A small flying toy lands on this half of its ball-shaped, football-patterned guard. Millimetres from the ball's centre, z up; azimuth 0 is the tail.
- Floor: z -56; the toy must stand level.
- Upper half: outer radius 62.6, meeting on a zigzag with level runs at z +9.2 (azimuths 72k) and z -9.2 (36 + 72k).
- At radius 59.2 in each run, an upper spigot 2.4 dia reaches 1 below the joint. A 1.2 x 3.5 screw, head 2.3 dia, enters from below, and its head seats 1.8 below the joint.
- On the low runs, the eyes of the body's struts, 4.5 dia x 2 high, are clamped, centred on the joint's height and at radius 58.9. The struts come from inside.
- Battery: 24 wide, z -22.4 to -11.6, leaves at azimuth 0, with a finger behind it.
- Load: 14 N upward anywhere on the standing face.
- The maker's moulds have no slides.
- Quantity: 200,000 yearly.

The standing face takes the worst knock, because 14 N may land between two ribs. I make it a round ring, 3 mm deep, with a 54 mm opening and a flat band about 1 mm wide. The material is PA6, which is tough, but when damp it yields at about 45 MPa. In a ring 2.4 mm deep I estimate 57 MPa, about a quarter too much, and it might stay bent. At 3 mm the stress is about 57 x (2.4 / 3)² = 36 MPa, a fifth below yield. That is an estimate, still to be tested. The other ribs are 1.1 mm thick and gain 0.15 mm toward the ring.

The lattice is moulded in one pull along z, with windows that near the joint widen away from it or run parallel to the pull. A hexagon is centred on the tail. It is about 42 mm across, so the 24 mm battery passes with room for a finger.

The ten lugs are 2.4 mm high. On the high runs a 1 mm socket takes the spigot from above and a 0.6 mm counterbore takes the screw's head from below, which leaves 0.8 mm of nylon under the head. On the low runs a 1 mm bed for half the eye replaces the socket and leaves the same 0.8 mm.

The part in CadQuery (millimetres):

```python
"""Lower cage. Origin at the ball's centre, +x to the nose.

Built dome up like the upper half, and turned over about x in the product: the high runs here are the brief's low runs.
"""

import math
import cadquery as cq

BALL_R = 62.6
BALL_Z = 56  # centre above the floor
RIB_T = 1.1
RIB_SWELL = 0.15  # the ribs thicken inward by this toward each pole, where knocks bend them most
CELLS = 5
SECTOR = 360 / CELLS
SEAM_Z = 9.2  # the seam runs this far above and below the centre
SEAM_SLANT = 0.56  # sideways per height, on its diagonals
SEAM_GAP = 0.12  # each half stands back from a diagonal
SEAM_CORNER = 2.4
BELT_DRAFT = 0.6  # between the seam's runs the ball is a slight cone
LUG_AT = 59.2
LUG_R = 2.05
LOWER_RIM = 2.4
LUG_ROOT = (61.2, 3.8)  # from the axis, half width
SPIGOT_D, SPIGOT_H = 2.4, 1  # under each upper lug: it locates the lower half or a strut's eye, and lengthens the thread
LANDING_D = 54
LANDING_T = 3  # behind its flat inner band the ring is deeper than the ribs, for a knock between two of them
PENTAGON_SILL, PENTAGON = (11.3, 4), [(21.1, 32.3, 4), (0, 45.5, 3)]
HEXAGON_SILL, HEXAGON = (12.9, 3), [(20.3, 8.3, 6), (20.8, 17.6, 8), (13.3, 30.8, 3.5)]
TOP_HEXAGON, TOP_HEXAGON_EYE = [(12.8, 33.1, 3), (34, 47.3, 3), (34.2, 52.2, 2.4)], -15
SCREW_HEAD_D = 2.3
HEAD_SINK = 0.6
CLEAR_D = 1.3
FIT = 0.1  # a moulding's tolerance
PLAY = 2 * FIT  # where two mouldings nest
RING_H = 2
EYE_D = 4.5
EYE_AT = 58.9
BED_END = 59.6  # the lugs are halved for the eye out to here


def polar(radius, angle):
    return radius * math.cos(math.radians(angle)), radius * math.sin(math.radians(angle))


def lean(height, angle):
    return height * math.tan(math.radians(angle))


def around(body, azimuth=0):
    """One copy of a body in each sector."""
    return [body.rotate((0, 0, 0), (0, 0, 1), azimuth + SECTOR * k) for k in range(CELLS)]


def rounded(points, radii):
    """A closed outline, each corner with its own radius."""
    face = cq.Face.makeFromWires(cq.Wire.makePolygon(points, close=True))
    for point, radius in zip(points, radii):
        if radius:
            corner = min(face.Vertices(), key=lambda v: (v.Center() - point).Length)
            face = face.fillet2D(radius, [corner])
    return face.outerWire()


def ball_radius(z, inset=0):
    """Distance of the ball's skin from the axis at height z."""
    return math.sqrt((BALL_R - inset) ** 2 - max(z, SEAM_Z) ** 2) + lean(max(SEAM_Z - z, 0), BELT_DRAFT)


def dome(inset=0):
    """The solid under the outer skin of a half, or under the inner one."""
    foot, top = -SEAM_Z - 2, BALL_Z - (LANDING_T - RIB_SWELL if inset else 0)
    belt = (ball_radius(SEAM_Z, inset), SEAM_Z)
    rim = (math.sqrt((BALL_R - inset) ** 2 - top ** 2), top)
    return (
        cq.Workplane("XZ", origin=(0, 0, -RIB_SWELL if inset else 0))
        .moveTo(*rim)
        .lineTo(0, top)
        .lineTo(0, foot)
        .lineTo(ball_radius(foot, inset), foot)
        .lineTo(*belt)
        .threePointArc(polar(BALL_R - inset, 30), rim)
        .close()
        .revolve(360, (0, 0, 0), (0, 1, 0))
    )


def window(eye_z, side):
    """One window about +x: a rounded polygon whose walls point to the axis at eye_z."""
    eye = cq.Vector(0, 0, eye_z)
    corners = side + [(-azimuth, z, radius) for azimuth, z, radius in reversed(side) if azimuth]
    rays = [cq.Vector(*polar(ball_radius(z), azimuth), z) - eye for azimuth, z, _ in corners]
    middle = sum(rays, cq.Vector()) * (1 / len(rays))
    outlines = []
    for share in (0.75, 1.2):
        points = [eye + ray * (share * middle.dot(middle) / middle.dot(ray)) for ray in rays]
        outlines.append(rounded(points, [radius * share for _, _, radius in corners]))
    return cq.Workplane(obj=cq.Solid.makeLoft(outlines, True))


def seam_notch(reach=70):
    """What lies under the zigzag seam in one sector about +x."""
    outlines = []
    for x in (45, reach):
        middle, edge = lean(x, SECTOR / 4) + SEAM_GAP, lean(x, SECTOR / 2 + 1)
        side = [(edge, -SEAM_Z - 4), (edge, -SEAM_Z), (middle + SEAM_SLANT * SEAM_Z, -SEAM_Z), (middle - SEAM_SLANT * SEAM_Z, SEAM_Z)]
        points = [cq.Vector(x, y, z) for y, z in side + [(-y, z) for y, z in reversed(side)]]
        outlines.append(rounded(points, [0, 0] + 4 * [SEAM_CORNER] + [0, 0]))
    return cq.Workplane(obj=cq.Solid.makeLoft(outlines, True))


def cage_windows(rim):
    """Each kind of window: azimuth of its middle, the height on the axis that its walls point to, corners."""
    high, low = SEAM_Z + rim, rim - SEAM_Z
    return [(0, high, [(PENTAGON_SILL[0], high, PENTAGON_SILL[1]), *PENTAGON]),
            (SECTOR / 2, low, [(HEXAGON_SILL[0], low, HEXAGON_SILL[1]), *HEXAGON]),
            (SECTOR / 2, TOP_HEXAGON_EYE, TOP_HEXAGON)]


def lattice(rim):
    """The ribs, which both halves share."""
    half = dome().cut(dome(RIB_T))
    for notch in around(seam_notch()):
        half = half.cut(notch)
    for azimuth, eye_z, side in cage_windows(rim):
        for cutter in around(window(eye_z, side), azimuth):
            half = half.cut(cutter)
    return half


def eye_bed():
    """What a high run leaves free for a strut's eye."""
    eye = cq.Workplane(origin=(EYE_AT, 0, SEAM_Z)).cylinder(RING_H, (EYE_D + PLAY) / 2)
    return eye.union(cq.Workplane(origin=(BED_END - LUG_R, 0, SEAM_Z)).box(2 * LUG_R, 3 * LUG_R, RING_H))


def lower_lug(z):
    """A rounded tongue that flares into the rib, with a counterbored screw hole."""
    root, half = LUG_ROOT
    flank = math.degrees(math.atan2(half, root - LUG_AT) + math.acos(LUG_R / math.hypot(half, root - LUG_AT)))
    x, y = polar(LUG_R, flank)
    return (
        cq.Workplane(origin=(0, 0, z))
        .moveTo(LUG_AT + x, y)
        .lineTo(root, half)
        .lineTo(root, -half)
        .lineTo(LUG_AT + x, -y)
        .threePointArc((LUG_AT - LUG_R, 0), (LUG_AT + x, y))
        .close()
        .extrude(LOWER_RIM)
        .faces(">Z")
        .workplane(origin=(LUG_AT, 0, 0))
        .cboreHole(CLEAR_D, SCREW_HEAD_D + PLAY, HEAD_SINK)
    )


# ten lugs; the five on the low runs have a socket for a spigot
socket = cq.Workplane(origin=(LUG_AT, 0, -SEAM_Z)).circle((SPIGOT_D + PLAY) / 2).extrude(SPIGOT_H)
high_lug, low_lug = lower_lug(SEAM_Z), lower_lug(-SEAM_Z).cut(socket)

cage = lattice(LOWER_RIM).cut(cq.Workplane(origin=(0, 0, BALL_Z)).cylinder(3 * LANDING_T, LANDING_D / 2))
for lug in around(high_lug) + around(low_lug, SECTOR / 2):
    cage = cage.union(lug)
for bed in around(eye_bed()):
    cage = cage.cut(bed)

result = cage
```
